A swinging rocker moves a carriage through this link. It pushes and pulls with 1,200 N at 420 cycles a minute. Datum: the rocker pin's axis and the face of that pin's flange.
- Rocker pin: Ø10, flange Ø16 at height 0, pointing up. The link turns 65° on it, in a sealed needle cup 14 across and 12 long.
- Carriage pin: Ø10, 34 mm away, flange Ø16 at height 12.5, pointing down. The link turns only 7° here, in a plain bush 12 across and 12 long.
- Both bearings are pressed into the link; the cup needs 0.03 mm of press, and the bush brings its own.
- A fixed post, Ø19.5, stands 20 mm from the rocker pin's axis, beside the link. As the link swings, the line from that axis to the post comes within 53° of the line to the carriage pin.

Make it for 10,000 hours without service. Yearly need: 400.

The link is a flat bar with two eyes, milled from 42CrMo4. Both eyes are reamed in one set-up, which keeps them parallel for the needles.

It is 12 mm thick, as long as its bearings, and floats with 0.5 mm between the two pin flanges. The flanges hold it in height, so it needs no clips of its own.

The post limits the eye. A radius of 9.5 clears it by 20 - 9.75 - 9.5 = 0.75 mm and leaves a 2.5 mm wall round the needle cup. That is the weakest section: 1,200 / (2 x 2.5 x 12) = 20 MPa, low enough for endless reversals.

Between the eyes the sides curve in to a waist about 9.4 mm wide, blending into both without a notch. The post needs this hollow: at 53° its centre lies 12.75 mm from that of the side's 23 mm arc, which leaves 23 - 12.75 - 9.75 = 0.5 mm, the link's least gap to the post. The cup's bore is 13.97 for its press and the bush's is 12. Each has a 0.5 mm chamfer on the side from which its bearing is pressed in.

The part in build123d (millimetres):

```python
"""Push rod. It lies between the flanges of its two pins. At the carriage pin, named YOKE here, it swings too little for needles, and has a plain bush."""

import math
from build123d import *

def polar(radius, angle, centre=(0, 0)):
    return (centre[0] + radius * math.cos(math.radians(angle)), centre[1] + radius * math.sin(math.radians(angle)))


def heading(a, b):
    return math.degrees(math.atan2(b[1] - a[1], b[0] - a[0]))


def meet(a, from_a, b, from_b, side):
    """The point at these distances from a and b, to the left (1) or right (-1) of the line between them."""
    span = math.dist(a, b)
    corner = math.degrees(math.acos((span**2 + from_a**2 - from_b**2) / (2 * span * from_a)))
    return polar(from_a, heading(a, b) + side * corner, a)


LEAD_IN = 0.5
WRIST_NEEDLES, LINK_NEEDLES, PIVOT_NEEDLES, YOKE_BUSH = (10, 14, 14), (10, 14, 12), (15, 21, 18), (10, 12, 12)
PRESS_FIT = 0.03
WRIST_SEAT_D, LINK_SEAT_D, PIVOT_SEAT_D = (cup[1] - PRESS_FIT for cup in (WRIST_NEEDLES, LINK_NEEDLES, PIVOT_NEEDLES))
YOKE_SEAT_D = YOKE_BUSH[1]  # a wrapped bush brings its own oversize
PUSH_ROD_L = 34
EYE_R = 9.5
WAIST_R = 23
PUSH_ROD_T = 12
ON_BASE = (Align.CENTER, Align.CENTER, Align.MIN)


def cylinder(d, z0, z1, at=((0, 0),), on=Plane.XY, mode=Mode.ADD):
    """Round bosses between two heights over a plane."""
    with Locations(on.offset(min(z0, z1))), Locations(*at):
        Cylinder(d / 2, abs(z1 - z0), align=ON_BASE, mode=mode)


def bore(d, z0, z1, at=((0, 0),), on=Plane.XY):
    cylinder(d, z0, z1, at, on, Mode.SUBTRACT)


def rims(builder, d, height, axis=Axis.Z):
    """The round edges of that diameter at that height."""
    found = builder.edges().filter_by(GeomType.CIRCLE).filter_by(lambda edge: abs(2 * edge.radius - d) < 1e-3)
    return found.filter_by_position(axis, height - 1e-3, height + 1e-3)


def link_outline(length, first_r, second_r, left_r, right_r):
    """Two eyes joined by tangent arcs. A positive radius hollows that side, a negative one rounds it out."""
    first, second = (0, 0), (length, 0)
    with BuildSketch() as outline:
        with BuildLine():
            ends = []
            for radius, side in ((left_r, 1), (right_r, -1)):
                centre = meet(first, abs(radius + first_r), second, abs(radius + second_r), side * math.copysign(1, radius))
                a, b = (polar(abs(radius), heading(centre, eye), centre) for eye in (first, second))
                middle = polar(abs(radius), heading(centre, ((a[0] + b[0]) / 2, (a[1] + b[1]) / 2)), centre)
                ThreePointArc(a, middle, b)
                ends.append((a, b))
            ThreePointArc(ends[0][0], (-first_r, 0), ends[1][0])
            ThreePointArc(ends[0][1], (length + second_r, 0), ends[1][1])
        make_face()
    return outline.sketch


def push_rod_outline():
    return link_outline(PUSH_ROD_L, EYE_R, EYE_R, WAIST_R, WAIST_R)


with BuildPart() as rod:
    extrude(push_rod_outline(), PUSH_ROD_T, dir=(0, 0, 1))
    bore(LINK_SEAT_D, 0, PUSH_ROD_T)  # R7 for an HK1012
    bore(YOKE_SEAT_D, 0, PUSH_ROD_T, [(PUSH_ROD_L, 0)])  # H7 for an ISO 3547 bush
    chamfer(rims(rod, LINK_SEAT_D, PUSH_ROD_T) + rims(rod, YOKE_SEAT_D, PUSH_ROD_T), LEAD_IN)

result = rod.part
```
